Front cover of a hosed-down sensor head. Datum: head floor, mid-robot; front −y.

- Floor: 8 thick; ahead of the rails its edge lies at x ±85.7 and y −221.7, with corners cut 23 at 45°. Foam seal along x ±80.5 and y −216.5; M3 from below at (±73,−185), (±73,−135). Side rails start at x ±89.5, y −170.
- Dome, camera swinging inside: centre (0,−160,71), 90 across, flange on a 97 sphere, foam strip 3 x 3 on a 92 sphere, both about that centre.
- Dome ring: on a face through that centre, leaning back 35°, and a ledge at z 50. Its top edge, 65 wide, lies 50.5 up the face. M3 on the face: radius 53.5 at −14.5°, 8°, 30.5° each side; (±25,45). M3 on the ledge: radius 50 at 30°, 63° either side of front; (±56,−192).
- Depth camera: 124 x 29, front y −213, z 29; window 129 x 29 x 1.5; bezel 134 x 33 x 2.5, of which 0.5 stands proud.
- Light strips, 16 x 58: beside the face, turned 45° outward.
- Rear shell: overlaps the last 9, to y −109; section 166 wide, 108 high, chamfers 17; M3 at (±83,−113.5,68).

25 yearly.

The shell joins a leaning face, a ledge, two cheeks and a camera housing, with bosses pointing several ways. A mould would need many slides, which 25 a year can't repay. I have it sintered in PA12 and sealed with paint.

Walls are 3 mm, and 4 at the dome and the depth camera, where seals and screws load them. M3 threads are brass inserts melted in. Around the dome each insert sits in a closed boss, 8 across and 6 deep, so no screw hole leads past the dome's seal. A groove 2.1 deep holds the foam strip. Behind the dome the wall is cut to a 42.5 radius, which gives the camera room to swing.

The camera's opening is 123 x 24, with a recess outside for the bezel and one inside for the window. The strips sit 1 mm deep in the cheeks, each over a 7 mm hole for its leads.

The floor is open inside a sealing flange. Four screw bosses, 10 across, are tied to the flanks by webs.

The part in CadQuery (millimetres):

```python
"""Front shell. Here z = 0 is the ground; the head's floor, the brief's datum, lies at z = 208."""

import math
import cadquery as cq

SIDES = (-1, 1)
FAR = 600  # longer than any piece
CLEAR = {2: 2.4, 2.5: 2.9, 3: 3.4, 4: 4.5, 5: 5.5, 6: 6.6}
INSERT_D, INSERT_L, INSERT_BOSS = 4, 4, (8, 6, 5)  # M3 heat-set insert; a closed boss: diameter, length, depth of its hole
PRINT_PLAY = 0.3
SPONGE = 3
SPONGE_GAP = 2.1
HEAD_Z = 200
DECK_FLOOR = 208
RAIL_OUT = 112
LIP_Y, LIP_X, LIP_TOP, CHIN_Y, CHIN_FOOT, CHIN_X, CHIN_SHOULDER = -225, 64, 208, -218, 216, 89, 236
LEDGE_Z, LEDGE_X, LEDGE_EDGE, SKIRT_END = 258, 65, 3, -174.5
FACE_LEAN, FACE_X, FRONT_X, FRONT_TOP, FACE_WALL, SHELL = 35, 66, 83, 316, 4, 3
SEAM_Y = -118
SEAM_LAP = 9
BODY_X = 86
BODY_END = 46
CHIN_BLEND = 2.5
FACE_BLEND = 2
FOOT_X = 78
FRONT_BOSSES = [(s * 73, y) for s in SIDES for y in (-185, -135)]
BOSS_D, BOSS_H, SEAM_SCREW_Z = 10, 10, 276
EYE_Z = 237
BEZEL = (134, 33)
BEZEL_HOLE = (123, 24)
BEZEL_T = 2
EYE_WINDOW, EYE_WINDOW_T, EYE_WINDOW_SUNK = (129, 29), 1.5, 1  # bonded behind the opening
DOME_Y = -160
DOME_Z = 279
DOME_R = 45
DOME_WALL = 2
DOME_SEAL_R = 46
RING_TOP = 50.5
RING_LUG = (56, -192)
VISOR_W = 65
VISOR_LEG = 11
VISOR_R = 5
FACE_BOLTS = [(s * 53.5 * math.cos(math.radians(a)), 53.5 * math.sin(math.radians(a))) for s in SIDES for a in (-14.5, 8, 30.5)]
BROW_BOLTS = [(s * 25, 45) for s in SIDES]
BROW_DEPTH = 16
LEDGE_BOLTS = [(s * 50 * math.sin(math.radians(a)), DOME_Y - 50 * math.cos(math.radians(a))) for s in SIDES for a in (30, 63)]
STRIP_X = 75
STRIP_UP = 3
STRIP_FRAME = (16, 58, 4.2)
STRIP_SUNK = 1
lean = math.radians(FACE_LEAN)
DOME_CENTRE = (0, DOME_Y, DOME_Z)
FACE = cq.Plane(DOME_CENTRE, (1, 0, 0), (0, -math.cos(lean), math.sin(lean)))
BALL = cq.Plane(DOME_CENTRE, (0, 1, -1), (0, -1, -1))  # keeps the poles and the seam of a sphere inside the head


def both_sides(half):
    return [*half, *[(-x, y) for x, y in reversed(half)]]


def layer(corners, start, end, plane="XY"):
    return cq.Workplane(plane).workplane(offset=start).polyline(corners).close().extrude(end - start)


def pins(points, d, start, end, plane="XY"):
    return cq.Workplane(plane).workplane(offset=start).pushPoints(points).circle(d / 2).extrude(end - start)


def beyond(plane, offset):
    """All that lies in front of a plane."""
    return cq.Workplane(plane).workplane(offset=offset).rect(FAR, FAR).extrude(FAR)


def cheek(side):
    """The facet beside the face, with its origin under the middle of the light strip."""
    out = cq.Vector(side, 0, 0)
    return cq.Plane(FACE.toWorldCoords((side * STRIP_X, STRIP_UP, FACE_X - STRIP_X)), (out - FACE.zDir) * side, out + FACE.zDir)


def nose_corners(inset):
    """The two corners of the chin's plan on the right."""
    shift = inset * math.tan(math.radians(22.5))
    return [(LIP_X - shift, LIP_Y + inset), (CHIN_X - inset, LIP_Y + CHIN_X - LIP_X + shift)]


def front_arch(inset, bottom):
    """The head's section: upright sides, chamfers and a flat top."""
    x, top = FRONT_X - inset, FRONT_TOP - inset
    leg = FRONT_X - FACE_X - inset * (2 - math.sqrt(2))
    return both_sides([(x, bottom), (x, top - leg), (x - leg, top)])


ACROSS = "XZ"  # its normal points to the nose: an offset of d lies at y = -d


def chin_body(hollow):
    """The housing of the depth camera, or the room in it."""
    wall, front = (SHELL, FACE_WALL) if hollow else (0, 0)
    bottom, top = DECK_FLOOR + SHELL if hollow else HEAD_Z, LEDGE_Z - front
    if hollow:
        side = [(CHIN_Y + front, bottom), (0, bottom), (0, top), (CHIN_Y + front, top)]
    else:
        side = [(LIP_Y, bottom), (0, bottom), (0, top), (CHIN_Y + LEDGE_EDGE, top), (CHIN_Y, top - LEDGE_EDGE), (CHIN_Y, CHIN_FOOT), (LIP_Y, LIP_TOP)]
    chin = (
        layer(both_sides([*nose_corners(wall), (CHIN_X - wall, SEAM_Y - wall)]), bottom, top)
        .intersect(layer(side, -CHIN_X, CHIN_X, "YZ"))
        .intersect(layer(both_sides([(CHIN_X - wall, bottom), (CHIN_X - wall, CHIN_SHOULDER - wall / 2), (LEDGE_X, top)]), 0, FAR, ACROSS))
    )
    if not hollow:
        shoulders = chin.faces().filter(lambda f: abs(f.normalAt().x) > 0.1 and f.normalAt().z > 0.1)
        chin = shoulders.edges().filter(lambda e: e.Center().y < SEAM_Y - 1 and e.Center().z < LEDGE_Z - 0.1).fillet(CHIN_BLEND)
    return chin


def face_body(hollow):
    """The leaning face with its two cheeks, or the room behind it."""
    wall, front = (SHELL, FACE_WALL) if hollow else (0, 0)
    face = layer(front_arch(wall, DECK_FLOOR + wall), -SEAM_Y - SEAM_LAP - wall, -RING_LUG[1], ACROSS)
    face = face.cut(beyond(FACE, -front))
    for side in SIDES:
        face = face.cut(beyond(cheek(side), -wall))
    if not hollow:
        face = face.faces(">Z").edges("<Y").fillet(FACE_BLEND)
    return face


RING_LUGS = [(s * RING_LUG[0], RING_LUG[1]) for s in SIDES]
SEAM_SCREW_Y = SEAM_Y + SEAM_LAP / 2


def dome_layer(start, end):
    """A skin between two heights over both the face and the ledge."""
    def corner(lift):
        z = LEDGE_Z - DOME_Z + lift
        y = (z * math.sin(lean) - lift) / math.cos(lean)
        return [(-2 * DOME_R, z), (y, z), (y + 2 * DOME_R * math.tan(lean), z + 2 * DOME_R)]
    skin = [*corner(start), *reversed(corner(end))]
    return cq.Workplane("YZ", origin=DOME_CENTRE).polyline(skin).close().extrude(2 * DOME_R, both=True)


def ball(radius):
    return cq.Workplane(BALL).sphere(radius)


def dome_band(width, start, end):
    """A band under the dome's flange."""
    return ball(DOME_SEAL_R + width / 2).intersect(dome_layer(start, end)).cut(ball(DOME_SEAL_R - width / 2))


# carries the top of the dome ring
visor = (
    cq.Sketch()
    .push([(0, RING_TOP - VISOR_LEG / 2)])
    .rect(VISOR_W, VISOR_LEG)
    .reset()
    .vertices(">Y")
    .fillet(VISOR_R)
    .reset()
)
brow = (
    cq.Workplane(FACE)
    .placeSketch(visor)
    .extrude(-BROW_DEPTH)
    .intersect(cq.Workplane("XY").box(FAR, FAR, FAR, centered=(True, True, False)).translate((0, 0, FRONT_TOP - 1)))
)
groove = dome_band(SPONGE + 2 * PRINT_PLAY, -SPONGE_GAP, 0.5)

shell = chin_body(False).union(face_body(False)).union(brow)
shell = shell.cut(chin_body(True)).cut(face_body(True))
shell = shell.cut(
    layer(both_sides([*nose_corners(SHELL), (CHIN_X - SHELL, SKIRT_END), (RAIL_OUT, SKIRT_END), (RAIL_OUT, 0)]), HEAD_Z, DECK_FLOOR)
)

# Opens the floor inside the sealing flange, and stands the screw bosses on it, each with a web to the flank.
footprint = both_sides([*nose_corners(CHIN_X - FOOT_X), (FOOT_X, BODY_END - BODY_X + FOOT_X)])
shell = shell.cut(layer(footprint, HEAD_Z, DECK_FLOOR + SHELL).edges("|Z").fillet(2))
for x, y in FRONT_BOSSES:
    middle = math.copysign((CHIN_X - 1 + abs(x)) / 2, x)
    web = cq.Workplane("XY", origin=(middle, y, DECK_FLOOR)).box(CHIN_X - 1 - abs(x), BOSS_D - 2, BOSS_H, centered=(True, True, False))
    shell = shell.union(web)
shell = (
    shell.union(pins(FRONT_BOSSES, BOSS_D, DECK_FLOOR, DECK_FLOOR + BOSS_H))
    .cut(pins(FRONT_BOSSES, INSERT_D, DECK_FLOOR, DECK_FLOOR + INSERT_L))
    .cut(pins(FRONT_BOSSES, CLEAR[3], DECK_FLOOR, DECK_FLOOR + BOSS_H - 2))
)

# closed bosses, so that no hole passes the dome's seal
LEDGE = cq.Plane((0, 0, LEDGE_Z), (1, 0, 0), (0, 0, 1))
for plane, points in ((FACE, FACE_BOLTS + BROW_BOLTS), (LEDGE, LEDGE_BOLTS + RING_LUGS)):
    shell = (
        shell.union(pins(points, INSERT_BOSS[0], -FACE_WALL / 2, -INSERT_BOSS[1], plane))
        .cut(pins(points, INSERT_D, 0, -INSERT_L, plane))
        .cut(pins(points, CLEAR[3], 0, -INSERT_BOSS[2], plane))
    )

shell = shell.cut(groove).cut(ball(DOME_R - DOME_WALL - 0.5))

eye = cq.Workplane("XZ", origin=(0, CHIN_Y, EYE_Z))
shell = (
    shell.cut(eye.slot2D(*[v + 2 * PRINT_PLAY for v in BEZEL]).extrude(-BEZEL_T))
    .cut(eye.slot2D(*BEZEL_HOLE).extrude(-FACE_WALL))
    .cut(
        eye.workplane(offset=EYE_WINDOW_SUNK - FACE_WALL)
        .slot2D(*[v + 2 * PRINT_PLAY for v in EYE_WINDOW])
        .extrude(-EYE_WINDOW_T - EYE_WINDOW_SUNK)
    )
)

strip = cq.Sketch().rect(STRIP_FRAME[0] + PRINT_PLAY, STRIP_FRAME[1] + PRINT_PLAY).vertices().fillet(2).reset()
for side in SIDES:
    seam_screw = [(SEAM_SCREW_Y, SEAM_SCREW_Z)]
    shell = (
        shell.cut(cq.Workplane(cheek(side)).placeSketch(strip).extrude(-STRIP_SUNK))
        .cut(pins([(0, 0)], 7, 0, -SHELL - 1, cheek(side)))  # for the strip's leads
        .union(pins(seam_screw, SEAM_LAP - 1, side * FRONT_X, side * (FRONT_X - 7), "YZ"))
        .cut(pins(seam_screw, INSERT_D, side * FRONT_X, side * (FRONT_X - INSERT_L), "YZ"))
        .cut(pins(seam_screw, CLEAR[3], side * FRONT_X, side * (FRONT_X - 6), "YZ"))
    )

result = shell
```
